Air for a small jet aircraft's engine enters as a ring and must reach a round pipe. This part is the outer wall of that passage. Stations are mm aft of the nose tip; radii are from the body axis.

- Front: a socket of radius 74.2 with its stop at station 186. The lip ahead has a bore of radius 73.
- Rear: a pipe, radius 32 inside and 33 outside, starts at 480. A frame stands at 490 with a 3 mm foam ring, 76 mm across, on its face.
- Inside: a body of radius 58.5 to station 250, 53.5 at 340, 43 at 380, 28 at 420, ending at 470. Its two upright struts, 12 mm thick, span 348 to 422. Cables leave the upper one; the lower one needs locating.
- Outside: fuel tanks, radius 60.5 at 380, straight to 38.5 at 456, then level to 485.5.
- About 1 kPa of suction.
- Yearly need: 50.

The wall must bend smoothly between two fixed ends, with a few millimetres at most between air and tanks. Sintered nylon makes it in one 304 mm piece with a 1 mm wall and no mould.

I chose the bore so that the free area, struts aside, holds level and then falls: 5,990 mm² at the front, 4,900 at station 340, 4,330 at 420 and 3,217 at the pipe. Air that speeds up steadily stays on the wall.

The front end glues into its socket. The rear end slips 8 mm over the pipe with 0.2 mm of play, so the nose can be parted from the body. A 76 mm flange stops 2 mm short of the frame and squeezes the 3 mm foam ring by a third, which closes the joint once the duct is trimmed to its nose. The flange passes inside the tanks by 0.5 mm.

The step inside the rear end lies at 478, 2 mm ahead of the pipe's front face. The duct and the printed nose round it are each some 300 mm long and can stray by 0.3%, together 1.8 mm. A step at 480 would have no end play, and that stray would hold the nose off the frame. The 2 mm leave a groove about 1 mm deep in the air's wall, just ahead of the pipe.

Without trimming, the same stray would put the flange anywhere from 0.2 to 3.8 mm short of the frame, so the foam ring could also hold the nose off, or not be reached at all. The plain front end is therefore printed 2 mm too long, to station 184. Each duct is tried in its nose and trimmed at the front, by 0.2 to 3.8 mm, until, against the socket's stop, its flange lies 2 mm inside the nose's rear face. Only then is it glued.

A slot 9 mm wide and 49 mm long lets the cables out at the top. Two ribs, 2 mm high and 12.4 mm apart, locate the lower strut.

The part in FreeCAD (millimetres):

```python
"""Intake duct."""

import math
import FreeCAD as App
import Part
from FreeCAD import Vector

SLIP = 0.2  # play of printed and routed fits
LEAD = 0.4  # lead-in chamfer
SKIN = 1.2
LIP_BORE = 73
SHELL_SEAM = 480  # the pipe starts here
LAP = 10
DUCT_R, DUCT_WALL = 32, 1
INTAKE = ((LIP_BORE, 186), (LIP_BORE, 220), (LIP_BORE, 255), (72, 295), (66.5, 340), (58, 380), (46.5, 420), (37, 450), (DUCT_R, SHELL_SEAM))
STRUT_T = 12
SEAL_D = 76
DUCT_SEAL_GAP = 2
DUCT_PLAY = 2  # from the step inside the rear end to the pipe's front face
DUCT_SPARE = 2  # extra length at the front, trimmed to suit each nose
PYLON, PYLON_WAY = (348, 422), (357, 406)  # the upright struts, deep in the duct
FRAME_1 = SHELL_SEAM + LAP
DUCT_OUT = DUCT_R + DUCT_WALL


def block(x, y, z):
    """A box between three pairs of coordinates; one number is a width about zero."""
    spans = [sorted(s) if isinstance(s, tuple) else (-s / 2, s / 2) for s in (x, y, z)]
    return Part.makeBox(*(s[1] - s[0] for s in spans), Vector(*(s[0] for s in spans)))


def spline(points):
    """A smooth edge through (radius, z) points."""
    curve = Part.BSplineCurve()
    curve.interpolate([Vector(r, 0, z) for r, z in points])
    return curve.toShape()


def profile(*outline):
    """A closed face: points are joined by lines, and a list of points is a spline."""
    runs = [part if isinstance(part, list) else [part] for part in outline]
    edges = []
    for run, following in zip(runs, runs[1:] + runs[:1]):
        if len(run) > 1:
            edges.append(spline(run))
        (r1, z1), (r2, z2) = run[-1], following[0]
        if math.hypot(r2 - r1, z2 - z1) > 1e-6:
            edges.append(Part.LineSegment(Vector(r1, 0, z1), Vector(r2, 0, z2)).toShape())
    return Part.Face(Part.Wire(edges))


def turned(*outline):
    """Revolves a (radius, z) outline about Z."""
    return profile(*outline).revolve(Vector(0, 0, 0), Vector(0, 0, 1), 360)


def sampled(line):
    curve = spline(line)
    first, last = curve.ParameterRange
    params = [first + (last - first) * k / 1000 for k in range(1001)]
    return [(curve.valueAt(u), curve.tangentAt(u)) for u in params]


def radius(table, z, inset=0.0):
    """The radius of an outer line at station z, or of a surface that far inside it."""
    k = next((k for k in range(1, len(table) - 1) if table[k][0].z > z), len(table) - 1)
    (a, way), (b, _) = table[k - 1], table[k]
    return a.x + (b.x - a.x) * (z - a.z) / (b.z - a.z) - inset / way.z


def along(line, start, end, inset=0.0):
    """Spline points on a line between two stations."""
    table = sampled(line)
    low, high = sorted((start, end))
    knots = [low, *(z for _, z in line if low + 2.5 < z < high - 2.5), high]
    stations = sorted([*knots, *((a + b) / 2 for a, b in zip(knots, knots[1:]))], reverse=start > end)
    return [(radius(table, z, inset), z) for z in stations]


start, step = INTAKE[0][1] - DUCT_SPARE, SHELL_SEAM - DUCT_PLAY
bell, end = DUCT_OUT + SLIP, FRAME_1 - DUCT_SEAL_GAP

# they clock the lower strut
layer = turned(along(INTAKE, 330, 440, 2), along(INTAKE, 440, 330, -DUCT_WALL / 2))
guides = [
    block((side * (STRUT_T / 2 + SLIP), side * (STRUT_T / 2 + 1.6)), (-80, -30), (PYLON[0] + 10, PYLON[1] - 20)).common(layer)
    for side in (-1, 1)
]

duct = turned(along(INTAKE, start, step), (bell, step), (bell, end - LEAD), (bell + LEAD, end), (SEAL_D / 2, end), (SEAL_D / 2, end - SKIN),
              (bell + 1.4, end - 3), (bell + 1.4, SHELL_SEAM - 3), along(INTAKE, SHELL_SEAM - 12, start, -DUCT_WALL))
duct = duct.multiFuse(guides).removeSplitter()
duct = duct.cut(block(STRUT_T - 3, (30, 80), PYLON_WAY))

result = duct
Part.show(result)
```
